The rear half of the cover round a robot's lift stands on a ledge of the arm; distances run back from the lifted shaft's axis and up from that ledge. It meets the front half 79 mm back, where the tower is 182 mm wide and widens by 4° on each side, ends under a flat cap 511 mm up, and is held by M5 threads in the arm's sides 106 and 130 mm back, 7 mm up. Inside, a column 160 mm wide reaches 155 mm back and a base plate sticks out to 172 mm back, up to 13 mm high, while a motor cover with its roof 135 to 139 mm up closes the space behind; the hall is dry and 300 are needed a year.

The shell carries no load worth counting, so 2 mm of 5052 is enough. I cut it flat by laser and form it into a U with two 10 mm corners, which needs no dedicated tool.

Its outer back face stands 159 mm back, which leaves 2 mm behind the column. The front edges stop 0.3 mm short of the joint with the other half, so the two never press on each other.

The base plate sticks out through the line of the back. I therefore cut the back away below 127 mm and leave two legs, 59 mm wide, that straddle the plate and come down to the ledge. The back still reaches 12 mm below the top of the motor cover's roof, so no gap shows there.

Each leg has two 5.5 mm holes for the screws into the arm.

The part in FreeCAD (millimetres):

```python
"""Tower rear shell.

x runs to the rear from the arm's elbow axis, so the lifted shaft's axis stands at x = -600.
z runs up from the arm's underside, so the ledge lies at z = SEAM = 102.
"""

import math
import FreeCAD as App
import Part
from FreeCAD import Vector

CLEAR = {3: 3.4, 4: 4.5, 5: 5.5, 6: 6.6, 8: 9, 10: 11, 12: 14}  # ISO 273 clearance holes


def sin(degrees):
    return math.sin(math.radians(degrees))


def cos(degrees):
    return math.cos(math.radians(degrees))


def tan(degrees):
    return math.tan(math.radians(degrees))


def block(x0, x1, y0, y1, z0, z1):
    return Part.makeBox(x1 - x0, y1 - y0, z1 - z0, Vector(x0, y0, z0))


LINK = 600
ARM2_NOSE = -675
NOSE_R, SIDE_ANGLE = 86, 4
SEAM = 102
COVER_H = 241
TOWER_H = 613
SHEET = 2
SHEET_GAP = 0.3
COVER_LAP = 12
TOWER_SEAM, COVER_FRONT, TOWER_BACK, TOWER_R = -521, -462, -441, 10
COVER_SCREW_Z = SEAM + 7
SHELL_SCREWS = {"rear": (-494, -470)}


def side_point(x, z, side=1, inset=0):
    """A point on the second arm's straight side, or so far inside it."""
    y = NOSE_R / cos(SIDE_ANGLE) + (x - ARM2_NOSE - NOSE_R) * tan(SIDE_ANGLE)
    return Vector(x + inset * sin(SIDE_ANGLE), side * (y - inset * cos(SIDE_ANGLE)), z)


def side_holes(spots, d, depth):
    """The same holes (x, z) in both straight sides."""
    holes = []
    for side in (1, -1):
        out = Vector(-sin(SIDE_ANGLE), side * cos(SIDE_ANGLE), 0)
        for x, z in spots:
            mouth = side_point(x, z, side)
            holes.append(Part.makeCylinder(d / 2, depth + 2, mouth + out, -out))  # 1 mm over at each end
    return holes


SHEET_SPOTS = {name: [(x, COVER_SCREW_Z) for x in xs] for name, xs in SHELL_SCREWS.items()}
TOWER_SIDE_END = TOWER_BACK - TOWER_R * (1 + sin(SIDE_ANGLE))


def tower_plan(x0, inset=0):
    """From x0 along one straight side, round the back and along the other side to x0: its edges and two ends."""
    radius = TOWER_R - inset
    middle = (90 + SIDE_ANGLE) / 2
    centre = side_point(TOWER_SIDE_END, SEAM, 1, TOWER_R)
    start = side_point(x0 - inset * sin(SIDE_ANGLE), SEAM, 1, inset)
    a = side_point(TOWER_SIDE_END, SEAM, 1, inset)
    b = centre + Vector(radius * cos(middle), radius * sin(middle), 0)
    c = centre + Vector(radius, 0, 0)
    start2, a2, b2, c2 = [Vector(p.x, -p.y, p.z) for p in (start, a, b, c)]
    edges = [
        Part.LineSegment(start, a).toShape(),
        Part.Arc(a, b, c).toShape(),
        Part.LineSegment(c, c2).toShape(),
        Part.Arc(c2, b2, a2).toShape(),
        Part.LineSegment(a2, start2).toShape(),
    ]
    return edges, start, start2


def wall(x0, top):
    """A rolled sheet that stands on the seam, from x0 to the back."""
    outer, outer_start, outer_end = tower_plan(x0)
    inner, inner_start, inner_end = tower_plan(x0, SHEET)
    end = Part.LineSegment(outer_end, inner_end).toShape()
    start = Part.LineSegment(inner_start, outer_start).toShape()
    profile = Part.Wire(outer + [end] + inner[::-1] + [start])
    return Part.Face(profile).extrude(Vector(0, 0, top - SEAM))


REAR_SHELL_START = TOWER_SEAM + SHEET_GAP
REAR_SHELL_LEG = (COVER_FRONT, COVER_H - COVER_LAP)

shell = wall(REAR_SHELL_START, TOWER_H)
shell = shell.cut(block(REAR_SHELL_LEG[0], 0, -LINK, LINK, 0, REAR_SHELL_LEG[1]))  # it straddles the lift's base
shell = shell.cut(side_holes(SHEET_SPOTS["rear"], CLEAR[5], SHEET))  # Screws

result = shell.removeSplitter()
Part.show(result)
```
